- Hinge pin between an artificial fingertip and the segment behind it; 400 a year.
- Datum: the outer face of the fork's first cheek, measured inward along the axis.
- Seat in the fork: recess 4.2 × 6.4, its long side along the finger, 1.3 deep; then bore 5.0 with flats 4.2 apart to 9.2; bore 4.4 to 10.55; bore 5.4 to the far face at 11. The fork's slot lies from 2.7 to 8.3.
- Segment's tongue: from 3.0 to 8.0, bore 5.2, turning 80° on the pin. It may cock slightly.
- Load: 25 N across the pin, 57 N in a brief peak, pushing it toward the fingertip. Nothing pulls along it.
- It must stay in when shaken, turn with the fork, and come out again with a nail or small pick. No loose extra pieces.
- The next finger is at least 2.5 mm from the far face.
- Rain, soap, up to 40 °C.

The stepped bore invites a pin that snaps in from one side. I print it in PLA, solid and lying on a flat, so its spring bends along the beads and not across them.

A 4 × 6.2 mm head, 1.1 thick, sits in the recess and stops the pin turning. The shank is 4.8 mm, with flats 4 apart. The last 7.4 mm are split off centre. The stout prong faces the fingertip, where the load presses it into its seat. The thin one, 0.9 mm, only carries the barb, which catches by 0.4 behind the 4.4 mm bore.

With 0.1 mm of shift in the seat the thin prong bends 0.3 mm over 6.6: 1.5 × 0.9 × 0.3 / 6.6² = 0.9% strain, which PLA recovers from. Its back and flanks are relieved, so a cocked tongue doesn't press on it. The tongue pushes from that side, so it doesn't touch the stout prong either: it bears on the end of the whole shank ahead of the split, about 1 mm long, and cocks until its sides meet the fork. In the peak that is 57 / (1 × 4) = 14 MPa on average, which PLA stands. The stout prong carries the far cheek's share of the load. At 11.6 mm long the pin stands 0.6 out of the far cheek, within a pick's reach.

CAD program (build123d, mm):

```python
"""Fingertip pin. The head's outer face, level with that of the first cheek, is at x = 0; inward is -x, and -z faces the fingertip."""

import math
from build123d import *

PUSH = 0.2
GAP = 0.4
FINGER_PIN = dict(d=4.8, neck=4.2, flats=4, head=(6.2, 1.3), split=7.4, prong=0.9, barb=0.9, waist=1.8)
CATCH, SPLIT_GAP, SPLIT_MOUTH, SPLIT_KNEE = 0.4, 0.6, 1, 2.4
PRONG_RAMP, PRONG_TAPER = 0.4, 5  # from a ramp at its root, the sprung prong falls away more steeply than a tongue can cock in its slot
HEAD_PLAY = 0.2
TIP_W = 11


def polar(r, angle):
    return r * math.cos(math.radians(angle)), r * math.sin(math.radians(angle))


TIP_PIN = TIP_W + 0.6
length = TIP_PIN
pin = FINGER_PIN

r, neck_r, (head, recess) = pin["d"] / 2, pin["neck"] / 2, pin["head"]
shoulder, root, knee = pin["barb"] - length, pin["split"] - length, SPLIT_KNEE - length
waist, back = shoulder + pin["waist"], neck_r - PUSH / 2
inner = back - pin["prong"]
with BuildPart() as part:
    with BuildSketch(Plane.XY):
        Polygon((0, 0), (0, r), (waist + 0.2, r), (waist, neck_r), (0.4 - length, neck_r), (-length, neck_r - 0.3), (-length, 0), align=None)
    revolve(axis=Axis.X)
    # Relief on the back of the thin prong
    with BuildSketch(Plane.XZ):
        Polygon((-length, back), (root - PRONG_RAMP, back), (root + PRONG_RAMP, back + 0.8), (-length, back + 0.8), align=None)
    extrude(amount=r, both=True, mode=Mode.SUBTRACT)
    # Its flanks taper away from the running bore
    with BuildSketch(Plane.YZ.offset(root - PRONG_RAMP)):
        with Locations((0, inner)):
            Rectangle(head, r, align=(Align.CENTER, Align.MIN))
        with Locations((0, -GAP / 2)):
            Circle(r + GAP / 2, mode=Mode.SUBTRACT)
    run, fall = polar(1, PRONG_TAPER)
    extrude(amount=pin["split"], dir=(-run, 0, -fall), mode=Mode.SUBTRACT)
    # Barb with its lead-in
    barb_r, crest = neck_r - PUSH, neck_r + PUSH / 2 + CATCH
    for x, top in ((shoulder, crest), (shoulder - 0.25, crest), (-length, back)):
        with BuildSketch(Plane.YZ.offset(x)):
            with Locations((0, top - barb_r)):
                Circle(barb_r)
    loft(ruled=True)
    Box(3 * length, pin["flats"], 2 * head, mode=Mode.INTERSECT)
    Box(recess - HEAD_PLAY, pin["flats"], head, align=(Align.MAX, Align.CENTER, Align.CENTER))
    # Split
    with BuildSketch(Plane.XZ):
        end = root - SPLIT_GAP / 2
        Polygon((-length, -SPLIT_MOUTH / 2), (knee, inner - SPLIT_GAP), (end, inner - SPLIT_GAP), (end, inner), (knee, inner), (-length, SPLIT_MOUTH / 2), align=None)
        with Locations((end, inner - SPLIT_GAP / 2)):
            Circle(SPLIT_GAP / 2)
    extrude(amount=r, both=True, mode=Mode.SUBTRACT)

result = part.part
```
